- Lower skin of a welded robot forearm, between two flanks that stand 140 mm apart inside.
- Datum: the elbow pivot. The wrist pivot is 1,500 mm ahead, the rear pivot 300 mm behind.
- The flanks' lower edge runs straight, 70 mm below the pivots, and turns up round the wrist pivot at 70 mm radius.
- The upper skin comes round the rear end and finishes 285 mm behind the elbow.
- Leads up to 8 mm thick run inside, pass 57.5 mm below the wrist pivot and leave at the front, 55° up round it.
- The wrist stays level and grips them 84 mm ahead of its pivot and 38 mm above it, while the forearm tilts, to 14° up at most.
- They enter 65 mm ahead of the elbow, through a grommet for a 70 mm hole in a 5 mm wall.
- An M8 earth screw goes directly under the elbow, 50 mm to one side.
- 100 a year; the arm bends under 1.8 kN at the wrist.

This skin is the lower flange of a box beam, so it is welded to both flanks along its whole length. A 140 mm strip of 5 mm S355 fills the space between them and suits the grommet.

It is laser cut flat with its two holes, then rolled at one end only. The earth screw has no nut, so its hole is cut at 6.8 mm and tapped M8; the program draws it at the thread's 8 mm. The curve follows the flanks at 70 mm radius for 55°. The blank runs 15 mm past it, which gives the rolls something to grip, and this straight is cut off once the strip is rolled. Beyond the curve the nose stays open, and the leads come out there. The curve's inside is at 65 mm radius, so an 8 mm lead centred at 57.5 mm keeps 3.5 mm of air.

With the straight left on, that air would be lost at the strip's front end. With the forearm 14° up, the straight's inner edge would stand 66 mm ahead of the wrist pivot and 9 mm below it, nearly 3 mm into the way of an 8 mm lead that rises to the wrist's grip. The leads would rub there at every such stroke, and rounding alone would leave the rubbing. So the strip ends with its curve, and an 8 mm lead keeps over 2 mm of air there with the forearm 14° up. The inner front edge is rounded to 2 mm across the full width before the strip is welded in, so that a lead that sways against it meets no sharp edge.

At the rear the strip stops 284 mm behind the elbow, which leaves a 1 mm seam for the weld to the upper skin. The cable hole takes half the strip's width, close to the elbow where the bending is high; the deep flanks carry the load past it.

CAD program (CadQuery, mm):

```python
"""Forearm bottom. From the elbow pivot, x runs to the rear and y up; the flanks' insides lie at z = -70 and 70."""

import math
import cadquery as cq


def sin(degrees):
    return math.sin(math.radians(degrees))


def cos(degrees):
    return math.cos(math.radians(degrees))


FOREARM, TAIL = 1500, 300  # elbow to wrist pivot, elbow to rear pivot
ARM_STUD = (0, 50)
ARM_W = 150
ARM_T = 5
ARM_TIP = (-FOREARM, 0, 70)  # centre and radius of the outline
ARM_WRAP, ARM_LEG, ARM_SEAM, ARM_CABLE_X, ARM_CABLE_D = 55, 15, 1, -65, 70
MOUTH_ROUND = 2  # on the inner front edge, which the leads pass
ARM_BELLY = 270  # the outward normal, in degrees, of the outline's lower straight


def on_circle(circle, angle, less=0):
    return circle[0] + (circle[2] - less) * cos(angle), circle[1] + (circle[2] - less) * sin(angle)


# At the front it ends with its curve: the straight that the rolls grip is cut off after rolling
front, middle = ARM_BELLY - ARM_WRAP, ARM_BELLY - ARM_WRAP / 2
rear_x = TAIL - ARM_LEG - ARM_SEAM

result = (
    cq.Workplane("XY")
    .moveTo(*on_circle(ARM_TIP, front))
    .threePointArc(on_circle(ARM_TIP, middle), on_circle(ARM_TIP, ARM_BELLY))
    .lineTo(rear_x, -ARM_TIP[2])
    .lineTo(rear_x, -ARM_TIP[2] + ARM_T)
    .lineTo(*on_circle(ARM_TIP, ARM_BELLY, ARM_T))
    .threePointArc(on_circle(ARM_TIP, middle, ARM_T), on_circle(ARM_TIP, front, ARM_T))
    .close()
    .extrude(ARM_W / 2 - ARM_T, both=True)
    .edges(cq.selectors.NearestToPointSelector((*on_circle(ARM_TIP, front, ARM_T), 0)))
    .fillet(MOUTH_ROUND)
    .copyWorkplane(cq.Workplane("XZ", origin=(0, -ARM_TIP[2], 0)))
    .pushPoints([(ARM_CABLE_X, 0)])
    .hole(ARM_CABLE_D, ARM_T)
    .pushPoints([ARM_STUD])
    .hole(8, ARM_T)
)
```
